- Thumb lever that shuts and opens the clamp on a hand plane's cutter, many times a day.
- Datum: its 3 mm pivot pin, across a slot 5.6 mm wide in an iron cap. The slot is open to the rear and ends in a flat wall 5.5 mm ahead of the pin. The cap's top is 5.5 mm above the pin, and its rear end 7.5 mm behind.
- Shut, the lever lies back along the cap and presses on a flat steel strip 8.1 mm below the pin. It must stay shut by itself.
- Raised by 90°, it must free the strip by at least 2 mm and stop there.
- Load on the strip: 400 N in use. Forced with 100 N at the thumb: 1,600 N.
- Finger room: 8.5 mm from the pin down to the cutter.
- 8,000 yearly.

A thin web, a round lobe and a broad thumb plate in one piece suit investment-cast steel. Only the pivot, 3.1 mm, is drilled, and the stop face is ground.

The lobe's centre is 3.2 mm from the pin and stands 8° past the lowest point when shut. The load then acts 0.45 mm to the closing side and holds the lever against the slot's wall. The lobe reaches 8.2 mm down, 0.1 mm more than the strip's level, and that is the squeeze. Raised, the reach is 5.5 mm, which frees the strip by 2.6 mm. The lever's back then meets the same wall and stops it.

The web is 5.2 mm thick in the 5.6 mm slot. Behind the cap it widens to a plate 17 mm wide and 2.4 mm thick, ending 34 mm from the pin. With 100 N at 30 mm, the plate carries 1,300 N·mm on 16 mm³ where the web runs out, about 80 MPa.

CAD program (CadQuery, mm):

```python
"""Cam lever."""

import math

import cadquery as cq

PIN_EYE = 3.1
CAM_T = 5.2
FORK_DEPTH = 5.5
CAM_HUB_R = 5.3
CAM_THROW = 3.2
CAM_PAST_CENTRE = 8
PADDLE_ROOT, PADDLE_TIP, PADDLE_W, PADDLE_T = 9, 34, 17, 2.4


def cam_casting():
    """About its pin. The lobe stands past centre, against the end of the cap's fork, and about 0.1 into the leaf: the clamp's squeeze."""
    past_centre = math.radians(CAM_PAST_CENTRE)
    lobe_x, lobe_y = -CAM_THROW * math.sin(past_centre), -CAM_THROW * math.cos(past_centre)
    lobe_r = FORK_DEPTH + lobe_x
    crown = [(FORK_DEPTH, FORK_DEPTH), (20, 6.5), (PADDLE_TIP, 2.5)]
    under = [(u, w - PADDLE_T) for u, w in crown]
    blade = (
        cq.Workplane("XZ")
        .moveTo(*crown[0])
        .threePointArc(crown[1], crown[2])
        .lineTo(*under[2])
        .threePointArc(under[1], under[0])
        .close()
        .extrude(PADDLE_W, both=True)
    )
    half = [(FORK_DEPTH, CAM_T / 2), (PADDLE_ROOT, CAM_T / 2), (PADDLE_ROOT + 4, PADDLE_W / 2), (PADDLE_TIP, PADDLE_W / 2)]
    paddle = (
        cq.Workplane("XY")
        .workplane(offset=-5)
        .polyline([(u, -y) for u, y in half] + half[::-1])
        .close()
        .extrude(15)
        .edges("|Z")
        .filter(lambda e: abs(e.Center().x - (PADDLE_ROOT + 4)) < 0.01)
        .fillet(7)
        .edges("|Z and >X")
        .fillet(4)
    )
    hub = (
        cq.Workplane("XZ")
        .circle(CAM_HUB_R)
        .extrude(CAM_T / 2, both=True)
    )
    lobe = (
        cq.Workplane("XZ")
        .moveTo(lobe_x, lobe_y)
        .circle(lobe_r)
        .extrude(CAM_T / 2, both=True)
    )
    web = (
        cq.Workplane("XZ")
        .polyline([(-CAM_HUB_R, 0), (-FORK_DEPTH, lobe_y), (lobe_x + lobe_r, lobe_y), (8, 0.5), (17, 4.5), (FORK_DEPTH, FORK_DEPTH), (0, CAM_HUB_R)])
        .close()
        .extrude(CAM_T / 2, both=True)
    )
    return blade.intersect(paddle).union(web.union(hub).union(lobe))


pin_eye = cq.Workplane("XZ").circle(PIN_EYE / 2).extrude(CAM_T, both=True)

result = cam_casting().cut(pin_eye)
```
